A brake caliper slides on two greased steel pins, and each needs a cover that keeps water and salt out of its bore. With two per caliper we need 200,000 a year.

Measure along the pin's axis, y towards the bore:

- The pin has a collar 21 mm across with its face at y 13, then a groove 11.6 mm in diameter from y 14 to 16.5. The neck beyond it is 14 mm to y 17.5, and the shank is 9.9 mm from y 20.5.
- The fixed part has a nose 17 mm in diameter from y 31 to 34, and a groove 15 mm in diameter from y 34 to 36. A clear space 37 mm across surrounds the nose.

From this position the pin moves 4.2 mm towards the nose and 8 mm away from it. Brake fluid may splash on the cover.

The cover must follow 8 mm of opening and 4.2 mm of closing while both ends stay put. EPDM stands brake fluid and water, and moulds in one piece. Mineral grease swells it, so the pins must have silicone grease.

Each end is a bead smaller than its groove. The pin's bead has a 10.9 mm bore on 11.6, and the nose's 14.2 on 15, so both are stretched by about 6% and hold without clips.

Between them runs a bellows with a 0.9 mm wall. Roughly 30 mm of wall is folded into 15.5 mm of length, so it can open about 15 mm, nearly twice the need. The folds' inside stays 0.5 mm off the shank.

It is pressed in a split mould round a mandrel and blown off, which the thin, even wall allows. Sixteen small ribs surround the nose's bead.

The model, in FreeCAD:

```python
"""Pin boot. Its beads are stretched by 6% into grooves of the carrier's nose and the pin's neck; its folds open by 15 mm. The brief's y is Z here, from the same zero."""

import math

import FreeCAD as App
import Part
from FreeCAD import Vector

BOSS_Y = 36
NOSE_GROOVE_W = 2
CUFF = (14, 16.5)
PIN_COLLAR_Y = 13
BOOT_WALL, BOOT_RIBS = 0.9, 16
PIN_CUFF = [(9, PIN_COLLAR_Y), (9, 17.5), (7.6, 17.5), (7.1, CUFF[1]), (5.45, CUFF[1]), (5.45, CUFF[0]), (7.1, CUFF[0]), (7.5, PIN_COLLAR_Y)]
NOSE_CUFF = [(7.1, BOSS_Y), (7.1, BOSS_Y - NOSE_GROOVE_W), (8.6, BOSS_Y - NOSE_GROOVE_W), (8.6, 32), (11, 32), (11, BOSS_Y)]
PIN_FOLDS = [(8.5, 17), (8.5, 19.4), (5.9, 20), (5.9, 21.9), (12, 23.7), (12, 25.8), (5.9, 26.1), (5.9, 28.2), (11, 28.6), (11, 30.6), (9.5, 31.3), (9.5, 32.5)]  # the middle of the wall

AXIS = Vector(0, 0, 1)


def turned(corners):
    points = [Vector(x, 0, z) for x, z in corners]
    wire = Part.makePolygon(points + points[:1])
    return Part.Face(wire).revolve(Vector(), AXIS, 360)


def rounded(points, radius):
    """An open line through the points, with its corners rounded."""
    edges = []
    start = points[0]
    for before, corner, after in zip(points, points[1:], points[2:]):
        back = (before - corner).normalize()
        ahead = (after - corner).normalize()
        half = back.getAngle(ahead) / 2
        inward = (back + ahead).normalize()
        arc_start = corner + back * (radius / math.tan(half))
        arc_middle = corner + inward * (radius / math.sin(half) - radius)
        arc_end = corner + ahead * (radius / math.tan(half))
        edges.append(Part.LineSegment(start, arc_start).toShape())
        edges.append(Part.Arc(arc_start, arc_middle, arc_end).toShape())
        start = arc_end
    edges.append(Part.LineSegment(start, points[-1]).toShape())
    return Part.Wire(edges)


def folds(middle, wall):
    """A bellows, from the middle line of its wall."""
    line = rounded([Vector(x, 0, z) for x, z in middle], wall)
    outline = line.makeOffset2D(wall / 2).Wires[0]
    return Part.Face(outline).revolve(Vector(), AXIS, 360)


def rims(solid, radius):
    """The circular edges of this radius."""
    return [e for e in solid.Edges if isinstance(e.Curve, Part.Circle) and abs(e.Curve.Radius - radius) < 1e-4]


pin_cuff = turned(PIN_CUFF)
pin_rims = [e for e in rims(pin_cuff, PIN_CUFF[0][0]) if abs(e.Curve.Center.z - PIN_COLLAR_Y) < 1e-4]
pin_cuff = pin_cuff.makeFillet(0.5, pin_rims)
nose_cuff = turned(NOSE_CUFF)
nose_cuff = nose_cuff.makeFillet(0.5, rims(nose_cuff, NOSE_CUFF[-1][0]))

rib = Part.makeCylinder(0.6, 2.8, Vector(NOSE_CUFF[-1][0] - 0.2, 0, BOSS_Y - NOSE_GROOVE_W - 2.8 / 2))
ribs = [rib.rotated(Vector(), AXIS, i * 360 / BOOT_RIBS) for i in range(BOOT_RIBS)]

result = folds(PIN_FOLDS, BOOT_WALL).multiFuse([pin_cuff, nose_cuff] + ribs).removeSplitter()
Part.show(result)
```
